- Two of these carry the clear cover of a toy rover's cab, and must leave it free to turn yet able to stay open.
- Datum: the cab's side face on the hinge axis; distances run outward.
- Cab (ABS): a blind hole, 4.0 mm across and 5.4 deep, with a small countersink.
- Cover's ear (polycarbonate, which solvents crack): from 0.3 to 3.3. Its bore is 5.3 mm up to 1.2, then 7.4 up to 3.0, then it widens to 8.
- A 5 x 1.5 O-ring lies in the wide bore and should be squeezed by a fifth.
- Load: 7.5 N across each, from a hand on the cover.
- A child mustn't be able to remove it.
- 100,000 a year.

The pin has to be a bearing, a seat for the ring and a lock in one small round form. Its body is 5 mm across. That leaves 0.3 mm of play in the ear's lip and a 1.2 mm gap for the 1.5 mm cord, which is the fifth of squeeze asked for.

ABS is the choice because the cab is ABS: the shank can be welded by ultrasound, with no solvent near the polycarbonate. The shank is 5 mm long, and its outer 2 mm is 4.5 mm across in a 4.0 hole. That gives 0.25 mm a side to melt, where a shear weld of this size wants at least 0.2. A tolerance of ±0.05 mm on shank and hole takes 0.05 a side at worst, which leaves the 0.2. A shank of 4.08 mm would give only 0.04, which the tolerance can use up, and such a weld couldn't be trusted to keep the pin from a child. The weld covers π × 4 × 2, about 25 mm²; at a cautious 5 MPa it holds 125 N, more than the 90 N with which toy safety tests pull a part of this size. The inner 3 mm of the shank is a pilot, 3.9 mm across: it sets the pin straight before the weld starts, and leaves the melt room deep in the hole, away from the ear. A shoulder stops it at the cab's face, which fixes the ring's room at 1.8 mm.

The head is 7.2 mm across. It sits in the bore's wide mouth and keeps the ring in, and it can't pass the 5.3 lip, so the ear stays on. A shallow cross makes it look like a screw but does nothing.

It moulds with a straight pull along its axis, cored 1.6 mm from the shank's end.

CAD program (CadQuery, mm):

```python
"""Hinge pin. Carries its O-ring in with it, and its tight shank is welded into the cab up to its shoulder. The cross is a dummy.

Origin under the head, 3 mm outside the cab's side face; z runs outward. ARCH_Y (that face), EAR_Y and PIN_Y are measured from the rover's middle.
"""

import math
import cadquery as cq

DRAFT = 1.0
SLOPE = math.tan(math.radians(DRAFT))
PEG_D = 5
ARCH_Y = 25.3
EAR_Y = (25.6, 28.6)
PIN_HEAD = (7.2, 1.2)
EAR_LIP, GLAND_L, PIN_SHANK, PIN_TIGHT = 0.9, 1.8, (4, 5), 0.5
PIN_WELD, PILOT_D = 2, 3.9  # length of the tight part, which melts, and the pilot ahead of it
PIN_Y = EAR_Y[0] + EAR_LIP + GLAND_L


def cross(span, width):
    a, b = span / 2, width / 2
    return [(a, -b), (a, b), (b, b), (b, a), (-b, a), (-b, b), (-a, b), (-a, -b), (-b, -b), (-b, -a), (b, -a), (b, -b)]


r, head, height = PEG_D / 2, PIN_HEAD[0] / 2, PIN_HEAD[1]
shank, shoulder = (PIN_SHANK[0] + PIN_TIGHT) / 2, ARCH_Y - PIN_Y
tip, weld, pilot = shoulder - PIN_SHANK[1], shoulder - PIN_WELD, PILOT_D / 2

pin = (
    cq.Workplane("XZ")
    .polyline([(0, tip), (pilot - 0.4, tip), (pilot, tip + 0.5), (pilot, weld - 0.3), (shank, weld), (shank, shoulder), (r - 0.05, shoulder), (r, shoulder + 0.3), (r, 0),
               (head, 0), (head - 0.1, height - 0.4), (head - 0.5, height), (0, height)])
    .close()
    .revolve(360, (0, 0, 0), (0, 1, 0))
)

# The cross narrows toward its floor
depth = 0.7
narrowing = 2 * depth * SLOPE
recess = (
    cq.Workplane("XY", origin=(0, 0, height))
    .polyline(cross(5.4, 1.3)).close()
    .workplane(offset=-depth)
    .polyline(cross(5.4 - narrowing, 1.3 - narrowing)).close()
    .loft(ruled=True, combine=False)
)

# Drafted bore, from the tip to 1 mm under the head
bore = cq.Workplane("XY", origin=(0, 0, tip)).circle(1.6 / 2).extrude(-1 - tip, taper=DRAFT)

result = pin.cut(recess).cut(bore)
```
